- Shaft of a servo motor: 10.5 Nm peak, belt pull 500 N at the middle of its output end. Stations count back from the mounting face.
- Output end for pulleys: 19 k6, from -40 to 0, centre thread M6, no key.
- Spacer sleeve from 0 to 10.5, then a bearing 20 x 47 x 14.
- Rotor core with end plates from 38 to 98, bore 21.97 mm, pressed on from behind.
- Bearing 15 x 35 x 11 from 110, held by a circlip 15 x 1.
- Resolver rotor, bore 12 mm, from 127 to 147, clamped by a nut M10 x 1, 8.4 mm high.
- A cover leaves room up to station 157.8.
- 20,000 a year.

The belt sets the worst section. It pulls 37.5 mm ahead of the front bearing's middle, so bending there is 500 x 37.5 = 18.8 Nm, or 24 MPa in 20 mm of shaft. Plain C45 carries that easily, turned from bar and ground on journals and output end.

The order of assembly sets the steps. A 27 mm collar from 24.5 to 38 is the largest, and stops the front bearing on one side and the core on the other. From it the diameters fall both ways: 20 and 19 forward; 22, 20, 15, 12 and M10 rearward. Each piece slides on from its own end.

The core's seat has a straight knurl to grip against turning; peak torque is only 955 N at its surface. The rear bearing sits between a shoulder and a 14.3 mm circlip groove. The 12 mm stub ends 1.5 mm inside the resolver's rotor, so the nut clamps the rotor and not the shaft's step.

CAD program (CadQuery, mm):

```python
"""Shaft."""

import math
import cadquery as cq

STACK_AT = 40
SHEET_T = 0.5
ROWS = 3
ROW_SHEETS = 36
ROW_L = ROW_SHEETS * SHEET_T
CORE_AT = STACK_AT + 1
CORE_END = CORE_AT + ROWS * ROW_L
PLATE_T = 3
END_D, END_L = 19, 40
END_FIT = 0.01
CENTRE_D, CENTRE_THREAD, CENTRE_DEPTH = 9.6, 16, 21
FRONT_BEARING = (20, 47, 14)  # 6204-2RS
REAR_BEARING = (15, 35, 11)  # 6202-2RS
FRONT_BEARING_AT, REAR_BEARING_AT = 10.5, 110
FRONT_BEARING_END = FRONT_BEARING_AT + FRONT_BEARING[2]
REAR_BEARING_END = REAR_BEARING_AT + REAR_BEARING[2]
JOURNAL_FIT = 0.01  # as drawn; grind both journals to k5: +0.002 to +0.011 on 20, +0.001 to +0.009 on 15, so the 15 is drawn 0.001 too large. The bearings' housings are H6
COLLAR_D, SEAT_D, NECK_D, STUB_D = 27, 22, 20, 12
CLIP_GROOVE_D, CLIP_GROOVE_W, CLIP_T = 14.3, 1.1, 1  # DIN 471, 15 x 1
CLIP_GROOVE_AT = REAR_BEARING_END + CLIP_T - CLIP_GROOVE_W
NUT_D = 10
RELIEF_D, RELIEF_W = 8.4, 2
SHAFT_END, REAR_CENTRE_D = 156.5, 4
RESOLVER_AT = 127
RESOLVER_ROTOR_L = 20
NUT_AT = RESOLVER_AT + RESOLVER_ROTOR_L
STUB_END = NUT_AT - 1.5


def lean(length, angle):
    return abs(length) * math.tan(math.radians(angle))


def turned(*points):
    """A round feature from half its section, as (radius, z)."""
    return cq.Workplane("XZ").polyline(points).close().revolve(360, (0, 0, 0), (0, 1, 0))


def shaft_steps():
    """Diameter, start and end of each step, from the output end. The rotor's seat has a straight knurl, which is drawn plain"""
    return [(END_D + END_FIT, -END_L, 0), (FRONT_BEARING[0] + JOURNAL_FIT, 0, FRONT_BEARING_END), (COLLAR_D, FRONT_BEARING_END, CORE_AT - PLATE_T), (SEAT_D, CORE_AT - PLATE_T, CORE_END + PLATE_T + 1),
            (NECK_D, CORE_END + PLATE_T + 1, REAR_BEARING_AT), (REAR_BEARING[0] + JOURNAL_FIT, REAR_BEARING_AT, RESOLVER_AT), (STUB_D, RESOLVER_AT, STUB_END), (NUT_D, STUB_END, SHAFT_END)]


SHAFT_CHAMFERS = (1, 0.3, 0.3, 0.6, 0.3, 0.4, 0.4, 0.8)  # on each step's edge that is further from the collar
CENTRE_CONE = (CENTRE_D - 6) / 2 / math.tan(math.radians(30))

points = []
for k, ((d, start, end), c) in enumerate(zip(shaft_steps(), SHAFT_CHAMFERS)):
    points += [(d / 2 - c, start), (d / 2, start + c)] if k <= 2 else [(d / 2, start)]
    points += [(d / 2, end - c), (d / 2 - c, end)] if k >= 2 else [(d / 2, end)]
part = turned((0, -END_L), *points, (0, SHAFT_END))
for d, start, width in ((CLIP_GROOVE_D, CLIP_GROOVE_AT, CLIP_GROOVE_W), (RELIEF_D, STUB_END, RELIEF_W)):
    part = part.cut(turned((d / 2, start), (10, start), (10, start + width), (d / 2, start + width)))
centre = [(0, 0), (CENTRE_D / 2, 0), (3, CENTRE_CONE), (3, CENTRE_THREAD), (2.5, CENTRE_THREAD), (2.5, CENTRE_DEPTH), (0, CENTRE_DEPTH + lean(2.5, 20))]
part = part.cut(turned(*[(r, z - END_L) for r, z in centre]))
part = part.cut(turned((0, SHAFT_END), (REAR_CENTRE_D / 2, SHAFT_END), (0, SHAFT_END - lean(REAR_CENTRE_D / 2, 60))))

result = part
```
